- Ties a light cord ring, 13 kg, to the welded aluminium frame that it turns. Six share the work.
- Datum: the turning axis, with heights from the ring's top face, which is level with the top of the frame.
- Frame: a member 20 to 40 mm wide, ending between radius 1180 and 1190 mm. At four of the tabs it runs at 35° to the radius.
- Ring: from radius 1195 to 1230 mm, with M5 screws at radius 1208 mm, 2.5° to each side of the tab's middle. The ring must be shifted slightly to run true once the frame is welded.
- One tab also holds an M8 bolt as a switch flag, at radius 1178 mm, 30 mm to the side.
- A read head passes just outside the ring, so stay within radius 1230 mm.
- Load: 320 N of cord pull. Six a year.

Frame and ring share one top plane, so a flat plate laid across both will do. It is 6 mm 6061-T6, which welds to the frame, and is cut by laser.

It starts at radius 1145 mm, which gives at least 35 mm of overlap for the weld. From 50 mm wide there it spreads to 130 mm, because the two ring screws stand 105 mm apart. It ends at 1226 mm, inside the ring's edge.

The cord pulls 10 mm below the ring's top, 13 mm below the plate's middle. At the frame's end the plate is about 112 mm wide, less 8 mm for the flag's hole, and is bent with 320 × 13/624 = 7 MPa.

The screw holes are 6 mm for M5 and are drilled after welding, measured from the frame's centre; their play lets the ring be set true. All six have the M8 thread, but only four can take the flag. On two of the members that run at 35° the hole lies half over the member's side wall, which the bolt's end would hit; there it stays empty, and the weld stops short of it.

The model, in CadQuery:

```python
"""Lower tab."""

import math
import cadquery as cq

CLEAR = {3: 3.4, 4: 4.5, 5: 5.5, 6: 6.6, 8: 9, 10: 11, 12: 13.5}
FLAG_V = 30
CORD_RING_W = 35
RING_SCREW_STEP, RING_SCREW_IN = 5, 13  # degrees; from the inner edge
LOWER = dict(inner=1195, tab=1145, flag=1178)
TAB_T, TAB_ROOT, TAB_W = 6, 50, 130


def sin(a):
    return math.sin(math.radians(a))


def cos(a):
    return math.cos(math.radians(a))


def polar(r, a):
    return r * cos(a), r * sin(a)


def tab_holes(ring):
    """Two screw holes, drilled after welding and measured from the frame's centre, whose play lets the ring be set true."""
    return [polar(ring["inner"] + RING_SCREW_IN, s * RING_SCREW_STEP / 2) for s in (1, -1)]


ring = LOWER

end = ring["inner"] + CORD_RING_W - 4
half = [(ring["tab"], TAB_ROOT / 2), (ring["inner"] - 5, TAB_W / 2), (end, TAB_W / 2)]
tab = (
    cq.Workplane("XY")
    .polyline([(x, -y) for x, y in half] + half[::-1])
    .close()
    .extrude(TAB_T)
    .edges("|Z")
    .fillet(5)
)
tab = (
    tab.faces(">Z")
    .workplane(origin=(0, 0, 0))
    .pushPoints(tab_holes(ring))
    .hole(CLEAR[5] + 0.5)
)
tab = (
    tab.faces(">Z")
    .workplane(origin=(0, 0, 0))
    .pushPoints([(ring["flag"], FLAG_V)])
    .hole(8)
)

result = tab
```
